Excess moisture in an incubator's chamber, at 37 °C and up to 95 % humidity, is to condense on one cold piece and drip into the water pan instead of wetting the samples; 3,000 pieces a year. With the back wall's inner face and the chamber floor as datums, a Peltier cooler's block begins 37 mm behind the wall, 80 mm above the floor, with an 8.1 mm bore 14 mm deep and an M4 set screw 7 mm in; the way to it leads through a grommet for an 8 mm round in the wall and 10 mm holes in foam and bulkhead, and the piece is pushed in from the chamber. In front of the wall the pan's opening starts at 10.5 mm with its brim 35 mm high, a duct's sheet stands at 42 mm, and UV-C light and ethanol reach the piece.

Cold has to travel from a block behind the wall to a surface over the pan, so a plain conducting rod does the job. Aluminium 6061 passes 1 W over the 37 mm between wall and block with a drop of about 5 K (0.037 / (155 × 50 × 10⁻⁶)); stainless steel would need some ten times that. The T4 temper still bends well, and 15 µm of anodising protects the surface from constant wet.

The rod is 8 mm thick, to fit the grommet and the block's bore, and enters the block by 12 mm, past the set screw.

Inside the chamber it turns straight down, 26 mm from the wall. Water then runs to the lower end and drips there instead of creeping back along the rod to the wall. The end is 48 mm above the floor: 13 mm over the pan's brim, so the pan slides out beneath it, and well inside the pan's opening. The bend's radius is 16 mm, twice the diameter, and it leaves 12 mm to the duct.

The part in build123d (millimetres):

```python
"""Condensing bar. y runs to the rear, with the back wall's inner face at CH_BACK (528); z = 0 is the axis of the block's bore, 80 above the chamber floor."""

from build123d import *

BAY_Y = 565
CH_D = 523
CH_Y = 5
CH_BACK = CH_Y + CH_D
ROD_D = 8
CUT = Mode.SUBTRACT
BAR_PATH = [(0, BAY_Y + 12, 0), (0, CH_BACK - 26, 0), (0, CH_BACK - 26, -32)]
BAR_R = 16
path = BAR_PATH
r = BAR_R
d = ROD_D
bore = 0

with BuildPart() as part:
    with BuildLine() as line:
        FilletPolyline(*path, radius=r)
    with BuildSketch(Plane(line.wire() @ 0, z_dir=line.wire() % 0)):
        Circle(d / 2)
        if bore:
            Circle(bore / 2, mode=CUT)
    sweep(path=line.wire())

result = part.part
```
